- The magnetic part of a small cage rotor: 0.77 Nm at 1,365 rpm, four poles, 50 Hz.
- Everything is measured from the rotor's axis and the core's end face.
- Stator round it: bore 52 mm, stack 44 mm long, 24 slots.
- Shaft through it: seat 27.06 mm, pressed in.
- Aluminium is cast through the core to form the cage. The cage's end rings lie on both faces, 32 mm inside and 50.4 mm outside, and every bar must end within them.
- The core has to stand the casting pressure without leaking metal into the air gap.
- Runs in oil at about 80 °C.
- 20,000 are needed a year.

An alternating field would heat solid steel, so the core is a stack of 0.5 mm laminations in M400-50A, stamped and interlocked in the die. It is 44 mm long, like the stator.

The outside is 51.4 mm, an air gap of 0.3 mm. A small gap keeps the magnetising current down, and grinding after the cage is cast makes it run true. The bore is honed to 27 mm, 0.06 under the shaft's seat, so the press fit carries the torque without a key.

There are 18 bar slots, 7 × 3.2 mm with round ends, centred at 21.4 mm radius. That puts them between 17.9 and 24.9 mm, inside the end rings. They are closed by a 0.8 mm bridge, which holds the melt in. At least 3.5 mm of iron stays between bars. The stack is twisted 15°, one stator slot, so that a bar never meets a whole slot mouth at once and the torque ripples less.

CAD program (CadQuery, mm):

```python
"""Rotor core."""

import cadquery as cq

STATOR_BORE = 52
STACK_L = 44
AIR_GAP = 0.3
BARS, BAR_R, BAR_H, BAR_W, SKEW = 18, 21.4, 7, 3.2, 15
QUILL_D = 27
ROTOR_D = STATOR_BORE - 2 * AIR_GAP


def rotor_bars():
    """The cage's bars, skewed by one stator slot."""
    return (
        cq.Workplane("XY")
        .polarArray(BAR_R, 0, 360, BARS)
        .slot2D(BAR_H, BAR_W)
        .twistExtrude(STACK_L, SKEW)
    )


stock = 0

core = (
    cq.Workplane("XY")
    .circle(ROTOR_D / 2 + stock)
    .circle(QUILL_D / 2 - stock)
    .extrude(STACK_L)
    .cut(rotor_bars())
)

result = core
```
